- Joins an air-speed probe's holder to the top of a vertical tube, 21.92 mm in diameter.
- The holder ends in a level bar, 14 mm high and 12 mm wide, with an M6 thread in its end. The bar's centre lies 15 mm above the tube's top, and its end 12 mm in front of the tube's axis.
- The probe sits 90 mm to one side. Users turn the bar over to put it on the other side, without tools, and it must come out level each time.
- The probe's ring starts 38 mm in front of the tube's axis and 36 mm to its side.
- Load: 5 N of weight, and pushes of 20 N, at the probe.
- The cap must never turn on the tube. Forty a year.

Levelling without tools calls for a groove that holds the bar by its flat sides. It is 14.05 mm high and 3 mm deep. With 0.05 mm of play over a 12 mm wide bar, the probe can droop 0.05 / 12 x 90 = 0.4 mm. A hand screw passes through a 6.6 mm hole from behind and draws the bar in.

The body is a 30 mm square block of 6061, 46 mm high, with 8 mm corners, well clear of the ring. It is milled, socket first and groove last.

The socket takes 20 mm of the tube. Two 3 mm pins through its walls stop any turning, and an M4 set screw from behind presses out the remaining play.

The model, in CadQuery:

```python
"""Pole cap. Pinned to the tube; its groove holds the probe holder's bar level, with the probe to either side.
Z = 0 is the cap's underside, 20 below the tube's top, on the tube's axis; +X is the front."""

import cadquery as cq

CLEARANCE = {6: 6.6}
LEAD_IN = 0.4


class PROFILE:  # 40 series, slot 8
    side = 40


class BUSH:  # SBR16UU open block
    top = 45


class SPRING_PIN:  # ISO 8752
    d = 3


class BRIDGE:
    plate = 15


class CARRIAGE:
    thick = 10
    riser = 15


class POLE:  # heights over the carriage plate
    inner = 22
    inner_top = 975


class POLE_CAP:
    side = 30
    height = 46
    socket = 20
    corner = 8
    play = 0.05
    groove = 3


class CLAMP:
    shank = 14


class PROBE:
    z = 1200


BEAM_Z = PROFILE.side + BUSH.top + BRIDGE.plate
BEAM_TOP = BEAM_Z + PROFILE.side
CARRIAGE_Z = BEAM_TOP + BUSH.top + CARRIAGE.riser
POLE_Z = CARRIAGE_Z + CARRIAGE.thick
CAP_Z = POLE.inner_top - POLE_CAP.socket

c, z, half = POLE_CAP, PROBE.z - POLE_Z - CAP_Z, (CLAMP.shank + POLE_CAP.play) / 2
wall = (c.side - POLE.inner) / 2 + 0.5

# Body, with the tube's socket and its lead-in
cap = (
    cq.Workplane("XY")
    .rect(c.side, c.side)
    .extrude(c.height)
    .edges("|Z")
    .fillet(c.corner)
    .cut(cq.Workplane("XY").circle(POLE.inner / 2).extrude(c.socket))
    .faces("<Z")
    .edges(cq.selectors.RadiusNthSelector(-1))
    .chamfer(LEAD_IN)
)

# Groove for the bar, across the front
groove = (
    cq.Workplane("XY")
    .box(c.groove, c.side, 2 * half, centered=(False, True, True))
    .translate((c.side / 2 - c.groove, 0, z))
)

# Spring pin holes, through both walls of the socket
pins = (
    cq.Workplane("XZ", origin=(0, 0, c.socket / 2))
    .circle(SPRING_PIN.d / 2)
    .extrude(c.side / 2, both=True)
)

# M6 clearance from the back into the groove, and M4 thread into the socket
screw = (
    cq.Workplane("YZ", origin=(-c.side / 2, 0, z))
    .circle(CLEARANCE[6] / 2)
    .extrude(c.side - c.groove)
)
thread = (
    cq.Workplane("YZ", origin=(-c.side / 2, 0, c.socket / 2))
    .circle(4 / 2)
    .extrude(wall)
)

result = cap.cut(groove).cut(pins).cut(screw).cut(thread)
```
